Two of these carry the swing of a prosthetic knee, 140° each time the wearer sits or stands, on a hardened axle ground to 7.95 mm. They share an 11 mm bore through an aluminium knuckle, 23.5 mm long between the floors of two shallow recesses; on each floor lies a loose washer, 1 mm thick with an 11.2 mm hole, and the fork's cheeks stand 25.7 mm apart. Kneeling loads each with 11.5 kN, the wearer's workshop oils the joint twice a year, and 2,400 are needed annually.

Slow swings, high pressure and rare oiling suit a plain bronze bearing. Phosphor bronze takes the 11.5 kN on 8 × 11.95 mm, which is 120 MPa, in kneeling only.

Seat and bore are turned in one chucking so that they run true to each other. The outside is 11.025 mm, a light press into the knuckle. The bore is 8 mm, which leaves 0.05 mm round the axle before pressing; the press takes up about a third of it.

Each is 12.55 mm long, so the pair meets in the middle of the knuckle and each outer end stands 0.8 mm proud of the recess floor. That end centres the washer, yet stays 0.2 mm below its face, so bronze never rubs on the cheek. Chamfers of 0.3 mm on all edges help the pressing and let oil in.

CAD program (FreeCAD, mm):

```python
"""Bush."""

import FreeCAD as App
import Part
from FreeCAD import Vector

PRESS = 0.025
LEAD_IN = 0.3
UPPER_W = 24.5
AXLE_D = 8  # the bush's bore; the axle itself is ground to 7.95
WASHER_T = 1
RECESS_DEPTH = 0.5
RECESS_X = UPPER_W / 2 - RECESS_DEPTH
BUSH_D, BUSH_L = 11, RECESS_X + WASHER_T - 0.2  # the two meet in the middle, and their ends carry the washers

base = Vector(0, 0, -BUSH_L)
bush = Part.makeCylinder((BUSH_D + PRESS) / 2, BUSH_L, base)
bush = bush.cut(Part.makeCylinder(AXLE_D / 2, BUSH_L + 2, base - Vector(0, 0, 1)))
bush = bush.makeChamfer(LEAD_IN, [e for e in bush.Edges if isinstance(e.Curve, Part.Circle)])

result = bush
Part.show(result)
```
